- Bottom plate of a closed box girder, one of two that carry a 60 t container vehicle.
- Datum: girder centreline, vehicle mid-length. Two 10 mm webs, 473 high, stand on the plate with outer faces at ±90 mm. A 12 mm deck closes the top.
- The ends meet end plates at ±7,278 mm.
- A 2 t power pack hangs below both girders and is taken off for service. Each girder takes M20 bolts on its centreline, 85 mm either side of −1,700, 840 and 2,780. Nobody can reach inside the box.
- Towing lugs are welded underneath from 6,430 to 6,780 at both ends.
- Bending: 231 kN m, doubled in a hard landing.
- Axle supports, 190 × 100 mm, are welded underneath at ±4,400.
- Condensation collects inside.
- 60 a year.

The plate works in plain tension and compression, so it is one strip of S355, 14,556 × 210 × 25 mm, plasma cut.

The 210 width leaves a 15 mm ledge outside each web for its fillet weld. With an equally wide strip of deck on top, and a 40 mm drain hole taken off, the section has about 576 million mm⁴ and its axis lies 234 mm up. At 462 kN m the flange then sees 462 × 234 / 576 = 188 MPa.

As no nut can be held inside the box, the six bolt holes are tapped M20. The 25 mm thickness gives 1.25 diameters of thread. They are tapped in a jig after welding, so that they fit the power pack.

Six 40 mm drains lie on the centreline at ±2,000, ±3,800 and ±6,400. The outermost stop 10 mm short of the towing lugs. The long edges are broken by 0.5 mm so that paint holds on them.

The model, in build123d:

```python
"""Girder flange."""

import math
from build123d import *

NOSE_Y = 7290
NOSE_T = 12
FRAME_END_Y = NOSE_Y - NOSE_T
FLANGE_W = 210
FLANGE_T = 25
SKID_POSTS_Y = (-1700, 840, 2780)
SKID_BOLT_Y = 85
EDGE_BREAK, FINGER_HOLE = 0.5, 25  # cut edges that a hand meets are ground to a chamfer before they are painted
CUT = Mode.SUBTRACT


def polar(r, angle):
    return r * math.cos(math.radians(angle)), r * math.sin(math.radians(angle))


def rectangle(x0, x1, y0, y1, r=0):
    return [(x0, y0, r), (x1, y0, r), (x1, y1, r), (x0, y1, r)]


def without_round_ends(corners):
    """The same outline, with two rounded corners for each round end."""
    turn = 1 if sum(a[0] * b[1] - a[1] * b[0] for a, b in zip(corners, corners[1:] + corners[:1])) >= 0 else -1

    def normal(a, b):
        ra, rb = (c[2] if len(c) == 4 else 0 for c in (a, b))
        return math.degrees(math.atan2(b[1] - a[1], b[0] - a[0]) - turn * math.acos((ra - rb) / math.dist(a[:2], b[:2])))

    plain = []
    for before, corner, after in zip(corners[-1:] + corners, corners, corners[1:] + corners[:1]):
        if len(corner) < 4:
            plain.append(corner)
            continue
        x, y, r, _ = corner
        first = normal(before, corner)
        step = turn * (turn * (normal(corner, after) - first) % 360) / 4
        plain += [(x + dx, y + dy, r) for dx, dy in (polar(r / math.cos(math.radians(step)), first + k * step) for k in (1, 3))]
    return plain


def outline(corners):
    """A face through (x, y) corners. A third number rounds that corner or, if negative, chamfers it."""
    corners = without_round_ends(list(corners))
    points, legs = [Vector(*c[:2]) for c in corners], []
    for k, (corner, point) in enumerate(zip(corners, points)):
        size = corner[2] if len(corner) > 2 else 0
        back, on = (points[k - 1] - point).normalized(), (points[(k + 1) % len(points)] - point).normalized()
        half = math.radians(back.get_angle(on)) / 2
        reach = size / math.tan(half) if size > 0 else -size
        middle = point + (back + on).normalized() * (size / math.sin(half) - size) if size > 0 else None
        legs.append((point + back * reach, middle, point + on * reach))
    edges = []
    for (start, middle, end), (following, _, _) in zip(legs, legs[1:] + legs[:1]):
        if (end - start).length > 1e-6:
            edges.append(Edge.make_line(start, end) if middle is None else Edge.make_three_point_arc(start, middle, end))
        if (following - end).length > 1e-6:
            edges.append(Edge.make_line(end, following))
    face = Face(Wire(edges))
    return face if face.normal_at().Z > 0 else -face


def plate(shape, t, holes=(), windows=()):
    """A flat plate on z = 0 from its corners or diameter, with round holes (x, y, d) and windows."""
    with BuildPart() as part:
        with BuildSketch():
            if isinstance(shape, list):
                add(outline(shape))
            else:
                Circle(shape / 2)
            for window in windows:
                add(outline(window), mode=CUT)
            for x, y, d in holes:
                with Locations((x, y)):
                    Circle(d / 2, mode=CUT)
        extrude(amount=t)
    return part.part


def dressed(piece, faces=(0, 1), windows=False, ends=()):
    """A plate or bent sheet with the outlines of its lower (0) and upper (1) face broken. windows: these and its large holes too. ends: a sheet's free ends, as points of its section."""
    with BuildPart() as part:
        add(piece)
        flat = part.faces().filter_by(Plane.XY).sort_by(Axis.Z)
        wires = [wire for k in faces for wire in (flat[k].wires() if windows else [flat[k].outer_wire()]) if wire.length > math.pi * FINGER_HOLE]
        upright = [edge for edge in part.edges().filter_by(Axis.Z) if any(math.dist(tuple(edge.center())[:2], end) < 0.01 for end in ends)]
        chamfer([edge for wire in wires for edge in wire.edges()] + upright, EDGE_BREAK)
    return part.part


def sized(points, d):
    return [(x, y, d) for x, y in points]


bolts = [(0, y + s * SKID_BOLT_Y) for y in SKID_POSTS_Y for s in (-1, 1)]
drains = [(0, s * y) for y in (2000, 3800, 6400) for s in (-1, 1)]

result = dressed(plate(rectangle(-FLANGE_W / 2, FLANGE_W / 2, -FRAME_END_Y, FRAME_END_Y), FLANGE_T, sized(bolts, 20) + sized(drains, 40)))
```
